Power enters a servo motor through this box, which stands on a flat 59 mm wide on top of the motor and must be sealed to IP65 there by a 2 mm rubber gasket squeezed to 1.5. From the box's centre on that flat, four M3 threads lie on 43 across by 46 along, a 16 mm lead window lies 10.5 mm to the rear, and an M4 earth screw 5.2 mm high lies 6.5 to the rear and 17.5 aside. A round receptacle mounts from inside with its 34.9 mm barrel pointing up: its 41.3 mm square flange, clipped to 54.4 mm across the corners, has M3 threads right through it on a 31.75 mm square and a 1 mm gasket squeezed to 0.8, and its pins open 8.2 mm below the flange's top. Four 2.7 mm leads each need spare length curled at 19 mm radius under it and an 8.4 mm bend up into the pins. Yearly need: 10,000.

The leads set the inside. A turn of 19 mm radius fits a room 44.4 by 48 mm. The highest lead lies 13.5 mm up and bends through 8.4 more, to 21.9; the pins open at 22.5. Adding the receptacle's 8.2 mm, the squeezed gasket and a 3.5 mm lid gives a height of 35.

It's an open-bottomed shell with a cored top hole, so it die casts in A380 with a plain pull. Walls are 4 mm and lean 1° outside.

At the foot a recess 1.5 mm deep holds the gasket. The 1 mm rim round it lands on the motor, so the metal sets the squeeze, however hard the screws are driven. The front wall flares by 2.8 mm at the foot, on the outside only, and is 6.8 mm thick there.

Posts in the corners carry long M3 screws from above, their heads sunk 4.5 mm, out of harm's way. The receptacle's screws are countersunk into the lid. Their threads go right through the flange, so each needs an O-ring under its head to keep water out.

The part in CadQuery (millimetres):

```python
"""Power box."""

import math
import cadquery as cq

SIZE = 130
COUNTERSINK_D = 6.72  # ISO 10642 M3
CLEAR = {3: 3.4, 4: 4.5, 5: 5.5}  # clearance holes, ISO 273
STOCK = 0.6  # on the castings' machined faces
BOX_W, BOX_L, BOX_H, BOX_R = 52.4, 56, 35, 2.5
BOX_FLARE, BOX_FLARE_FROM, BOX_FLARE_TO = 2.8, 7, 21  # the front face stands out at its foot
BOX_WALL, BOX_LID, BOX_POST_R = 4, 3.5, 3.3
BOX_RIM, BOX_RECESS_R = 1, 3.5  # the rim round the gasket's recess bears on the housing and sets the squeeze
BOX_SCREWS, BOX_SINK_D, BOX_SINK_DEPTH = (43, 46), 6, 4.5
BOX_GASKET_GAP = 1.5
POWER_BARREL = (34.9, 22)
POWER_HOLES = 31.75


def lean(depth, draft):
    return depth * math.tan(math.radians(draft))


def square(across, along=None):
    return [(i * across / 2, j * (along or across) / 2) for i, j in ((1, 1), (-1, 1), (-1, -1), (1, -1))]


def posted_window(across, along, posts, post_r, corner):
    """A rectangle that leaves a round post in each corner."""
    return (
        cq.Sketch()
        .rect(across, along)
        .push(square(*posts))
        .circle(post_r, mode="s")
        .reset()
        .clean()
        .vertices()
        .fillet(corner)
        .reset()
    )


def box_section(z, flare, inset=0.0, corner=BOX_R):
    """The power box's outline at height z."""
    inset += lean(z, 1)
    return (
        cq.Sketch()
        .rect(BOX_W - 2 * inset, BOX_L + flare - 2 * inset)
        .vertices()
        .fillet(corner)
        .reset()
        .moved(cq.Location(cq.Vector(0, -flare / 2, z)))
    )


def box_room():
    """What the die's core leaves hollow in the power box: a post stays in each corner."""
    depth = BOX_H - BOX_LID
    window = posted_window(BOX_W - 2 * BOX_WALL, BOX_L - 2 * BOX_WALL, BOX_SCREWS, BOX_POST_R, 2)
    return (
        cq.Workplane("XY", origin=(0, 0, -STOCK))
        .placeSketch(window)
        .extrude(depth + STOCK, taper=1.5)
        .faces(">Z")
        .edges()
        .fillet(0.6)
    )


def box_casting():
    """The die parts at the foot."""
    return (
        cq.Workplane("XY")
        .placeSketch(
            box_section(-STOCK, BOX_FLARE),
            box_section(BOX_FLARE_FROM, BOX_FLARE),
            box_section(BOX_FLARE_TO, 0),
            box_section(BOX_H, 0),
        )
        .loft(ruled=True)
        .faces(">Z")
        .edges()
        .fillet(1)
        .cut(box_room())
        # cored for the receptacle's barrel
        .cut(
            cq.Workplane(
                obj=cq.Solid.makeCone(
                    POWER_BARREL[0] / 2 + 0.2,
                    POWER_BARREL[0] / 2 + 0.5,
                    BOX_LID,
                    cq.Vector(0, 0, BOX_H - BOX_LID),
                )
            )
        )
    )


foot = cq.Workplane("XY").box(SIZE, SIZE, 1, centered=(True, True, False)).translate((0, 0, -1))
# the gasket's recess
recess = (
    cq.Workplane("XY")
    .placeSketch(box_section(0, BOX_FLARE, BOX_RIM, BOX_RECESS_R))
    .extrude(BOX_GASKET_GAP)
)

box = (
    box_casting()
    .cut(foot)
    .cut(recess)
    .copyWorkplane(cq.Workplane("XY", origin=(0, 0, BOX_H)))
    .pushPoints(square(*BOX_SCREWS))
    .cboreHole(CLEAR[3], BOX_SINK_D, BOX_SINK_DEPTH, BOX_H)
    .pushPoints(square(POWER_HOLES))
    .cskHole(CLEAR[3], COUNTERSINK_D, 90, BOX_LID)
)

result = box
```
